Two hundred of these links a year keep the fingers of a small robot gripper parallel: each runs beside a 26 mm crank and joins the palm to a finger's outer pivot. Both ends turn on 5.5 mm brass bushes, 26 mm apart, with 5.65 mm of free length between flange and screw head. The finger presses the link lengthwise with up to 210 N when it alone is blocked with the gripper wide open, and the link swings through 74° in dry, dusty rooms without grease.

Pinned at both ends, the link is only pushed along its length, so a plain flat bar is enough. What counts is the distance between its bores: it must equal the crank's 26 mm, or the finger tilts as it moves. Both bores and the outline are therefore milled in one set-up, from acetal plate, which runs on brass without grease.

The thickness of 5.5 mm leaves 0.15 mm of end play on the bushes, and the 5.6 mm bores leave 0.1 mm across.

Eyes of 4.5 mm radius keep 1.7 mm of wall round each bore. Even across that section 210 N makes only 210 / (2 × 1.7 × 5.5) = 11 MPa, and the bush presses with 6.9 MPa. The bar between the eyes is 7 mm wide and runs into them with 4 mm fillets.

CAD program (build123d, mm):

```python
"""Guide link."""

from build123d import *

LEVER_T = 5.5
CRANK_L = 26
EYE_R = 4.5
GUIDE_W = 7
BUSH_D = 5.5
BUSH_PLAY = 0.1
LOW = (Align.CENTER, Align.CENTER, Align.MIN)


def round_holes(points, d, z0, z1):
    """Drills the piece in work between two levels."""
    with Locations(*[(x, y, min(z0, z1)) for x, y in points]):
        Cylinder(d / 2, abs(z1 - z0), align=LOW, mode=Mode.SUBTRACT)


with BuildPart() as link:
    with BuildSketch() as outline:
        with Locations((0, 0), (0, CRANK_L)):
            Circle(EYE_R)
        Rectangle(GUIDE_W, CRANK_L, align=(Align.CENTER, Align.MIN))
        fillet(outline.vertices().filter_by(lambda v: 1 < v.Y < CRANK_L - 1), 4)
    extrude(amount=LEVER_T)
    round_holes([(0, 0), (0, CRANK_L)], BUSH_D + BUSH_PLAY, 0, LEVER_T)

result = link.part
```
